Each slot of a servo motor's stator needs insulation between the copper and the steel. The pack is 114 long with 36 slots, so 2,000 motors take 72,000 pieces a year.

Measured from the shaft axis, a slot starts at radius 43.2, where it is 3.7 wide. It widens between parallel-sided teeth to a round bottom of 2.86 radius, centred at 54.6. A flat wedge, 0.5 thick, closes it from 43.2 to 43.7 and is as long as the insulation. The wires are laid in by hand through the mouth, then the whole is soaked in resin.

The inverter's 600 V link gives voltage peaks of up to 1,200 V. The insulation must be class F (155 °C). Every tenth of a millimetre here costs copper.

The liner is a U that follows the slot's sides and round bottom, with 0.02 mm of play so that it slides in from the end. It is PET, as film laminated with polyester fleece, since plain film isn't class F. The fleece also soaks up resin.

At 0.3 mm it takes 0.6 mm of the slot's width. I accept that for the voltage peaks and for sharp sheet edges while the wires are pushed in.

It is 118 long and stands 2 mm out of the pack at each end, where the coils bend over the steel's edge and the voltage could creep round. The legs end at radius 43.8, 0.1 below the wedge, so they don't hold it up. But this leaves a strip of bare steel along each side of the slot, and with plain legs the way to it from the copper, over the leg's edge, is only 0.3 mm. Enamel and resin alone can't be relied on there at 1,200 V. So each leg has a flap that folds in 1.5 mm over the copper, under the wedge. That makes the way 2.1 mm: 0.3 up the flap's edge and 1.8 back over the flap and the leg.

While the wires are laid in, the flaps lean out through the mouth. Then they are pressed down flat, 0.2 mm apart, and the wedge slides in over them. They reach down to radius 44.1, so I ask the winding's designer to start the copper there instead of at 43.7. Those 0.4 mm cost about 2% of the copper's room.

Blanks are cut from sheet on a steel-rule die, which also creases them for the flaps, and formed hot to the round bottom, so the liner keeps its shape in the slot.

The model, in CadQuery:

```python
"""Slot liner."""

import math
import cadquery as cq

LAMINATION = 0.5
LAMINATIONS = 228
STACK = LAMINATIONS * LAMINATION
SLOTS = 36
SLOT_PITCH = 360 / SLOTS
SLOT_TOP = 43.2
SLOT_CENTRE = 54.6  # of its round bottom
TOOTH = 3.8
SLOT_R = SLOT_CENTRE * math.sin(math.radians(SLOT_PITCH / 2)) - TOOTH / 2
LINER_T, LINER_PROUD, LINER_PLAY = 0.3, 2, 0.02
LINER_FLAP = 1.5  # each leg folds in by this over the copper, once the wires are laid
WEDGE_T = 0.5


def polar(radius, angle):
    return radius * math.cos(math.radians(angle)), radius * math.sin(math.radians(angle))


def slot_side(radius, inset=0.0):
    """Half the width of a stator slot, which lies along x between parallel teeth."""
    half = math.radians(SLOT_PITCH / 2)
    return radius * math.tan(half) - (TOOTH / 2 + inset) / math.cos(half)


def slot_outline(top, inset=0.0):
    """A slot from that radius to its round bottom."""
    x, y = polar(SLOT_R - inset, 90 + SLOT_PITCH / 2)
    return (
        cq.Workplane("XY")
        .moveTo(SLOT_CENTRE + x, y)
        .lineTo(top, slot_side(top, inset))
        .lineTo(top, -slot_side(top, inset))
        .lineTo(SLOT_CENTRE + x, -y)
        .threePointArc((SLOT_CENTRE + SLOT_R - inset, 0), (SLOT_CENTRE + x, y))
        .close()
    )


LINER_TOP = SLOT_TOP + WEDGE_T + 0.1
LINER_L = STACK + 2 * LINER_PROUD


def make_slot_liner():
    outer = slot_outline(LINER_TOP, LINER_PLAY).extrude(LINER_L)
    inner = slot_outline(LINER_TOP + LINER_T, LINER_PLAY + LINER_T).extrude(LINER_L)
    slit = 2 * (slot_side(LINER_TOP, LINER_PLAY + LINER_T) - LINER_FLAP)  # between the folded flaps
    opening = (
        cq.Workplane("XY")
        .center(LINER_TOP, 0)
        .rect(4 * LINER_T, slit)
        .extrude(LINER_L)
    )
    return outer.cut(inner).cut(opening)


result = make_slot_liner()
```
